- Purpose: a spring-loaded pin in a latch lever drops into a keeper and stops the lever opening in flight. It must snap in by itself and lift out by hand.
- Datum: the pin's axis, with z = 0 at the lever's mid-plane.
- Lever: 8 mm bore from its underside, z = -11, up to a roof at z = 8; then a 4.2 mm hole to the top, z = 11.
- Keeper: top face z = -11.5, 8 mm thick, with a 6 mm hole. A 30° aluminium ramp leads up to it from 5.2 mm lower.
- Spring: 7.2 mm outside, 0.6 mm wire, 15 mm long as fitted under the roof; it pushes down with 3 to 7 N.
- Knob: M4 thread 10 mm deep, resting on the lever's top.
- Travel: 6 mm, then a firm stop.
- Side load: 100 N from a hand pulling the lever.
- Dust and rain. Make 480 a year.

Every feature is round about one axis, so the pin is turned in one piece. It rubs on a ramp outdoors, which calls for 420 stainless, hardened and passivated.

The 5 mm nose reaches z = -16, so it sits 4.5 mm deep in the keeper with 0.5 mm of play all round. Its tip is coned at about 30° to match the ramp. A 100 N side load near the tip bends the nose root at about 42 MPa.

A 7.8 mm collar guides the pin in the bore, and its top at z = -7 seats the spring. Above it, a 5.4 mm stem fits inside the coil. That stem ends in a step at z = 2, which meets the roof after exactly 6 mm of lift. The nose is then back inside the lever. The last length is 4 mm across, and its upper 9 mm are threaded M4 for the knob.

CAD program (CadQuery, mm):

```python
"""Safety pin."""

import cadquery as cq

SAFETY_LIFT = 6
SAFETY_NOSE = 5
SAFETY_ROOF = 8
SPRING_Z = -7
SAFETY_PROFILE = [(0, -16), (2.2, -16), (SAFETY_NOSE, -15.2), (SAFETY_NOSE, -10), (7.8, -10), (7.8, SPRING_Z), (5.4, SPRING_Z),
                  (5.4, SAFETY_ROOF - SAFETY_LIFT), (4, SAFETY_ROOF - SAFETY_LIFT), (4, 18.5), (3, 19), (0, 19)]


def turned(profile):
    return (
        cq.Workplane("XZ")
        .polyline([(d / 2, z) for d, z in profile])
        .close()
        .revolve(360, (0, 0, 0), (0, 1, 0))
    )


result = turned(SAFETY_PROFILE)
```
